Two torsion springs sit side by side on the pivot pin of a hand clamp. Their coils are far wider than the pin, so they can shift and tilt. A carrier is needed to fill that space.

- Pin: 5 mm across, straight through the coils.
- Coils: 12.5 mm bore, closing to 12.4 mm when the clamp is fully open. They must stay free to wind. Together they reach 17.4 mm to each side of the clamp's middle.
- The clamp's walls are 37.2 mm apart inside.
- Loads are small, only what steadies the coils.
- Washed, and autoclaved at 121 °C.
- 5,000 a year.

On the bare pin a coil could move 3.75 mm off centre. Any sleeve between the two sizes would help, so I look for stock tube before turning one.

Tube of 7/16 in, 11.1 mm across with a 2.8 mm wall, fits both ways. Its 5.5 mm bore slides over the pin with about 0.26 mm a side. Outside, the coils keep more than 0.6 mm a side even when fully wound, so they never grip it.

Stainless 304 stands the washing and the steam. The piece is sawn to 36.5 mm, which carries both coils over their full length and leaves 0.7 mm of end play between the walls. Tumbling takes off the saw burrs, and nothing else needs machining.

The model, in FreeCAD:

```python
"""Spring arbor."""

import FreeCAD as App
import Part
from FreeCAD import Vector

ARBOR_D, ARBOR_WALL, ARBOR_L = 11.112, 2.8, 36.5  # 7/16 in tube that carries the coils on the pin

base = Vector(0, 0, -ARBOR_L / 2)
arbor = Part.makeCylinder(ARBOR_D / 2, ARBOR_L, base)
bore = Part.makeCylinder(ARBOR_D / 2 - ARBOR_WALL, ARBOR_L, base)

result = arbor.cut(bore)
Part.show(result)
```
